In a welding transformer's rectifier, two disc diodes are clamped on either side of this part. It collects their current, cools them and leads the current out to a flexible shunt.

Datum: the diodes' centre; x forward, z up, y across.

- Diodes: 46 mm diameter, 6 mm thick, pressed on with 22 kN by four M8 bolts in 10.5 mm sleeves on a 48 mm square.
- Current: 7.5 kA, 40% of the time.
- Shunt: copper block 50 mm wide, lying on top at z = 77; two M10 screws at x = -93 and -71.
- An insulating lid fills z = 44 to 52. Its opening can follow this part, between x = -45 and -11.
- Case walls inside at x = ±52.
- The transformer's other pole, a copper bar 36 mm wide, stands in front from x = 36 and lies below from z = -38 down. It must not touch this part or its plugs.
- Water: 4 l/min at up to 4 bar. Inlet G1/8 from behind at z = -9; outlet G1/8 on a side face above the lid.
- A switch on the part trips at 80 °C.
- 200 a year.

Heat and current leave by the same path, so the part is one solid piece of copper, milled from 26 mm plate, with water drilled through it. A joint between diode and terminal would only add resistance.

The block between the diodes is 66 mm high. Each face has a seat 1 mm deep that centres its diode. Two 7 mm water runs pass between the diodes, 18 mm apart, with 8.5 mm of copper on either side. They clear the bolt holes by 6 mm.

The water then rises through the neck and leaves beside the shunt's terminal, so that end is cooled too. The open drill ends are closed with M8 x 1 plugs.

The neck is 32 x 26 mm. Less its water hole that is about 795 mm², or 6 A/mm² at 4.7 kA rms. The terminal above is 20 mm thick with two 11 mm holes for the shunt's screws. The plate's temperature is estimated at 56 °C, still to be tested against the 80 °C switch.

The part in CadQuery (millimetres):

```python
"""Plus plate, built lying down: x forward, y up, z across, with the diodes' centre at (0, DIODE_Z, 0).

SHUNT_CENTRE, SHUNT_END and SHUNT_SCREWS_X give x from the gun's pivot; less TRAFO_X, it is x from the diodes.
"""

import cadquery as cq

G18 = (9.728, 0.907)
PLUG_THREAD = (8, 1)
PLUG_PORT = 11
WATERWAY = 6
SHUNT_CENTRE = (-190, 88)
SHUNT_R = 70
SHUNT_END = -252
SHUNT_SCREWS_X = (-240, -218)
SHUNT_BOTTOM = SHUNT_CENTRE[1] - SHUNT_R
TRAFO_X = -147
CASE_TOP = -15
LID_THICK = 8
PLUS_WIDE = 26
DIODE = (46, 6)
DIODE_SEAT = 1
DIODE_Z = -59
PAD = 66
PAD_BOLTS = 48
COPPER_END = 50
NECK_X = (-44, -12)
PLUS_RUNS_Z = (-68, -50)
PLUS_CROSS_X = 11
PLUS_RISER_X = -37
PLUS_OUTLET_Z = 3
PLUS_WATERWAY = 7
TERMINAL_Z = CASE_TOP + LID_THICK
PX, PY, PZ, NX, NY, NZ = (1, 0, 0), (0, 1, 0), (0, 0, 1), (-1, 0, 0), (0, -1, 0), (0, 0, -1)


def hole(way, spot, d, depth):
    """The body of a hole sunk from spot, in a face which looks toward way."""
    return cq.Workplane(cq.Plane(origin=spot, normal=way)).circle(d / 2).extrude(-depth)


PAD_TOP = DIODE_Z + PAD / 2
PAD_BOTTOM = DIODE_Z - PAD / 2
# a third number rounds that corner
PLUS_PLATE = [(-COPPER_END, PAD_BOTTOM), (PAD / 2, PAD_BOTTOM, 3), (PAD / 2, PAD_TOP, 3), (NECK_X[1], PAD_TOP, 4.5),
              (NECK_X[1], SHUNT_BOTTOM, 3), (SHUNT_END - TRAFO_X, SHUNT_BOTTOM), (SHUNT_END - TRAFO_X, TERMINAL_Z + 5),
              (NECK_X[0], TERMINAL_Z + 5, 4.5), (NECK_X[0], PAD_TOP, 4.5), (-COPPER_END, PAD_TOP)]
PLUS_MOUTHS = {"cross": (NY, (PLUS_CROSS_X, PAD_BOTTOM, 0), WATERWAY, PLUS_RUNS_Z[1] - PAD_BOTTOM),
               "upper run": (PX, (PAD / 2, PLUS_RUNS_Z[1], 0), PLUS_WATERWAY, PAD / 2 - PLUS_RISER_X),
               "riser": (PY, (PLUS_RISER_X, SHUNT_BOTTOM, 0), PLUS_WATERWAY - 0.1, SHUNT_BOTTOM - PLUS_RUNS_Z[1] + 1)}
PLUS_INLET = (-COPPER_END, PLUS_RUNS_Z[0], 0)
PLUS_OUTLET = (PLUS_RISER_X, PLUS_OUTLET_Z, PLUS_WIDE / 2)

plate = cq.Workplane("XY").polyline([corner[:2] for corner in PLUS_PLATE]).close().extrude(PLUS_WIDE / 2, both=True)
for x, y, *radius in PLUS_PLATE:
    if radius:
        plate = plate.edges("|Z").edges(cq.selectors.NearestToPointSelector((x, y, 0))).fillet(radius[0])

# rectifier bolts
plate = plate.cut(
    cq.Workplane("XY", origin=(0, DIODE_Z, 0))
    .rarray(PAD_BOLTS, PAD_BOLTS, 2, 2)
    .circle(11 / 2)
    .extrude(PLUS_WIDE / 2, both=True)
)

# diode seats
for way in (PZ, NZ):
    plate = plate.cut(hole(way, (0, DIODE_Z, way[2] * PLUS_WIDE / 2), DIODE[0] + 0.3, DIODE_SEAT))

# shunt screws
plate = plate.cut(
    cq.Workplane("XZ", origin=(0, SHUNT_BOTTOM, 0))
    .pushPoints([(x - TRAFO_X, 0) for x in SHUNT_SCREWS_X])
    .circle(11 / 2)
    .extrude(SHUNT_BOTTOM - TERMINAL_Z - 5)
)

# the water passes twice between the diodes, then rises through the neck to the shunt's end
plate = plate.cut(hole(NX, PLUS_INLET, PLUS_WATERWAY, COPPER_END + PLUS_CROSS_X + 2))
for way, spot, d, depth in PLUS_MOUTHS.values():
    plate = plate.cut(hole(way, spot, d, depth))
plate = plate.cut(hole(PZ, PLUS_OUTLET, WATERWAY, PLUS_WIDE / 2))

# hose ports
plate = plate.cut(hole(NX, PLUS_INLET, G18[0], 9))
plate = plate.cut(hole(PZ, PLUS_OUTLET, G18[0], 9))

# plugs
for way, spot, *_ in PLUS_MOUTHS.values():
    plate = plate.cut(hole(way, spot, PLUG_THREAD[0], PLUG_PORT))

result = plate
```
